In the overload relay of a circuit breaker, heated bimetals push a slide. This lever passes the movement to a snap switch, and must cancel the effect of room temperature from -5 to 40 °C.

- Datum: the centre of the setting dial's eccentric, a 6.6 mm peg on which the lever turns. It must not come off the peg sideways.
- The slide, 1.5 mm thick, takes the lever along at a height of 41 to 42.6 mm, in a slot 0.6 mm wide centred 3.5 mm left of the datum. It moves up to 3.7 mm.
- An M3 adjusting screw, in a nut fixed to the lever, presses the switch 21.8 mm up. The switch needs 0.5 N.
- Room in depth: 9.2 mm, between the dial's shoulder and the rear cover.
- The heated bimetals are flat strips that bend to the left. They are 0.6 mm thick, and free for 40 mm up to the slide.
- 4,000 a year.

If the lever is itself bimetal, but unheated, it bows with the room's temperature as the heated strips do. The screw's distance from the switch then depends on the current and hardly on the weather.

For this, the side that expands more must face the peg, inside the curl. Curled the other way, the lever would double the error instead. It must also be of the same grade of bimetal as the strips. For each degree these then carry the screw to the left in proportion to 40²/0.6 x 21.8/41.8 = 1,390, and the lever's bow takes it back by 21.8 x 20/0.3 = 1,450, which is within 5%.

This holds only if the nut leaves the lever free to bow. It must be welded on at just two points, in front of the hole and behind it, level with the screw. Welded all round, it would keep 5.5 mm of the lever straight where the bow counts most, and take away a quarter of it: 1,100 would then stand against 1,390.

The leaf is 8 wide, 0.3 thick and rises 45 mm above the peg, a little past the slide. At 0.3 mm it has 0.15 mm of play on each side in the slot. It is held at both ends, so the switch's 0.5 N puts 5.2 N mm on the section beside the screw's hole. With 4.8 mm of width left there, that is about 72 MPa.

Its lower end is curled three quarters of the way round the peg, to 3.35 mm inner radius. That gives a hinge with 0.05 mm of play, needs no extra part and can't slip off sideways.

A 3.2 mm hole lets the M3 screw through. The flat blank is laser cut, since one a breaker hardly pays for a die, and then curled.

The part in OpenSCAD (millimetres):

```openscad
// Compensator. An unheated bimetal lever, curled round the dial's eccentric. The slide leads its top, the trim screw in its middle works the snap switch, and it bows with the air's temperature as the others do
// Drawn lying on its rear edge, about the eccentric's centre: X points right, Y up and Z to the front

$fn = 96;

function polar(centre, radius, angle) =
    [centre[0] + radius * cos(angle), centre[1] + radius * sin(angle)];

RUN = 0.05;
RELAY_DIAL_AT = [73, 74.5];
DIAL_SCALE = 130;
BLADE_FRONT = 22;
BLADE_W = 8;
BLADE_TOP = 120;
COMPENSATOR_T = 0.3;
ECCENTRIC_D = 6.6;
ECCENTRICITY = 1;
DIAL_START = 90 - DIAL_SCALE / 2;
CURL_R = ECCENTRIC_D / 2 + RUN;
ECCENTRIC_AT = polar(RELAY_DIAL_AT, ECCENTRICITY, DIAL_START);
SNAP_AT = [57, 94];
SNAP_TIP = [12, 2.7];
TRIM_AT = [BLADE_FRONT + BLADE_W / 2, SNAP_AT[1] + SNAP_TIP[1]];
TRIM_HOLE_D = 3.2;
eps = 0.01;

// Three quarters of a ring, open at the upper left, where the blade leaves it
module curl() {
    difference() {
        circle(CURL_R + COMPENSATOR_T);
        circle(CURL_R);
        translate([-CURL_R, 0])
            square([CURL_R, CURL_R + COMPENSATOR_T + eps]);
    }
}

module blade() {
    translate([-CURL_R - COMPENSATOR_T, 0])
        square([COMPENSATOR_T, BLADE_TOP - ECCENTRIC_AT[1]]);
}

module lever() {
    difference() {
        linear_extrude(BLADE_W) {
            curl();
            blade();
        }
        // Trim screw's hole
        translate([-CURL_R - COMPENSATOR_T - eps, TRIM_AT[1] - ECCENTRIC_AT[1], BLADE_W / 2])
            rotate([0, 90, 0])
                cylinder(d = TRIM_HOLE_D, h = COMPENSATOR_T + 2 * eps);
    }
}

lever();
```
